- Job: takes the drive from a plastic coupling and passes it to an encoder's shaft.
- Datum: the front face of the encoder's front bearing; distances forward, towards the coupling.
- Shaft: 2.98 across, ends at 3.0; the hub is bonded to it.
- Bearing: the inner ring is 4.3 across outside. The hub may rest on that ring, and must touch nothing else there.
- Coupling: a fork with two jaws, 7.4 long, one stiff and one sprung, grips two parallel faces 5 apart. It comes as near as 0.3 to the bearing. Its body needs a stop at 3.5.
- An error of the face under the stiff jaw can turn into an error of angle, and an error of the width changes the sprung jaw's grip; the jaws slide on the faces a little at every turn.
- Room: 20 across. Bearing drag only, 6,000 rpm.
- 30,000 a year.

The two faces decide how well the encoder follows, so they must lie true to the bore. Hub and bore are turned and reamed on the bar, and the flats are milled while the bar still holds the piece; only then is it parted off. Brass C360 cuts cleanly for this and gives the plastic jaws a smooth face to slide on.

The hub is 9 mm across with flats 5 apart, each placed within 0.02. Flats cut from that diameter are about 7.5 long, enough for the 7.4 jaws. They run from the front face at 3.5 back to 0.3 from the bearing, as far as the fork can come.

There a collar 4.2 across and 0.3 long rests on the inner ring alone. The bore is 3 H7 on a shaft of 2.98, which leaves a thin film for the bond over 3 mm of shaft.

The part in build123d (millimetres):

```python
"""Encoder hub.

Z runs rearward from the motor's mounting face. The brief's datum, the bearing's front face, lies at z = 83.8, and forward is towards lower z.
"""

from build123d import *

SHAFT_END_AT = 78.5
CROSS_T = 1.2
CROSS_PLAY = 0.3
HUB_D = 9
HUB_FLATS = 5
HUB_AT = SHAFT_END_AT + CROSS_T + 2 * CROSS_PLAY
ENCODER_BEARING = (3, 7, 3, 4.3)
ENCODER_BEARING_AT = 83.8
ENCODER_COLLAR_D = 4.2
FROM_FLOOR = (Align.CENTER, Align.CENTER, Align.MIN)


def section(*points):
    """Half of a round piece's section, from (radius, z) points."""
    with BuildSketch(Plane.XZ) as half:
        with BuildLine():
            Polyline(*points, close=True)
        make_face()
    return half.sketch


HUB_BORE_R, HUB_BACK_AT = ENCODER_BEARING[0] / 2, ENCODER_BEARING_AT - 0.3
HUB_OUTSIDE = [(ENCODER_COLLAR_D / 2, ENCODER_BEARING_AT), (ENCODER_COLLAR_D / 2, HUB_BACK_AT), (HUB_D / 2, HUB_BACK_AT), (HUB_D / 2, HUB_AT)]

with BuildPart() as hub:
    revolve(section((HUB_BORE_R, ENCODER_BEARING_AT), *HUB_OUTSIDE, (HUB_BORE_R, HUB_AT)), Axis.Z)
    with Locations((0, 0, HUB_AT)):
        Box(HUB_FLATS, 2 * HUB_D, ENCODER_BEARING_AT - HUB_AT, align=FROM_FLOOR, mode=Mode.INTERSECT)

result = hub.part
```
